Behind the tail wall of a mobile robot, this part carries two live charging strips and keeps them apart, at 29.2 V and 5 A. The wall is 3 mm plastic with two level slots, one above the other at 24 mm pitch, each 14 mm high and about 59 mm wide inside. Each strip is 56 x 10 mm with round ends and 10 mm deep, and must stand 2 mm out of the wall. In its back it has M4 threads at its middle and 18 mm to each side; an 8 mm metal spacer for the cable must bear directly on the middle one. The wall has two screw holes 36 mm left and right of the midpoint between the slots. From that midpoint there is room for 47 mm to each side and 25 mm down. Dock contacts push the strips inward, and mop water may splash the wall. We build 200 robots a year.

The part must insulate, stay stable when damp and hold two strips at a set depth. I mill it from 8 mm acetal sheet, which suits 200 a year and needs no mould.

The plate is 86 x 44 mm with 8 mm corners. It covers both slots from behind, with 3 mm to spare above and below and over 13 mm at each end.

Two pockets, 56.3 x 10.3 mm and 5 mm deep, locate the strips with 0.3 mm of play. The depth follows from the stack: 10 mm of strip, less 5 mm of pocket and 3 mm of wall, leaves 2 mm proud. The 3 mm floor takes the dock's push, and 13.7 mm of plastic separates the pockets.

Holes of 4.5 mm take two screws for each strip and the two wall screws. At each strip's middle an 8.5 mm hole lets the spacer through, so the electrical joint clamps metal on metal and can't loosen as the plastic creeps.

The part in CadQuery (millimetres):

```python
"""Charge block, from the middle of its back: y points up the wall and z out through it. The wall's inside lies at z = 8, with the midpoint between its slots at x = y = 0."""

import cadquery as cq

CONTACT_PITCH = 24
CONTACT_STUDS = 36
CHARGE_BLOCK = (86, 44, 8)
CHARGE_SCREWS = 72
CONTACT = (56, 10, 10)
CONTACT_SINK = 5
CONTACT_PLAY = 0.3
LUG_SPACER_D = 8

CONTACT_MIDDLES = [(0, side * CONTACT_PITCH / 2) for side in (-1, 1)]

block = (
    cq.Workplane("XY")
    .box(*CHARGE_BLOCK, centered=(True, True, False))
    .edges("|Z")
    .fillet(8)
    .faces(">Z")
    .workplane()
    .rarray(CONTACT_STUDS, CONTACT_PITCH, 2, 2)
    .hole(4.5)
    .pushPoints([(-CHARGE_SCREWS / 2, 0), (CHARGE_SCREWS / 2, 0)])
    .hole(4.5)
    .pushPoints(CONTACT_MIDDLES)
    .hole(LUG_SPACER_D + 0.5)
    .pushPoints(CONTACT_MIDDLES)
    .slot2D(CONTACT[0] + CONTACT_PLAY, CONTACT[1] + CONTACT_PLAY)
    .cutBlind(-CONTACT_SINK)
)

result = block
```
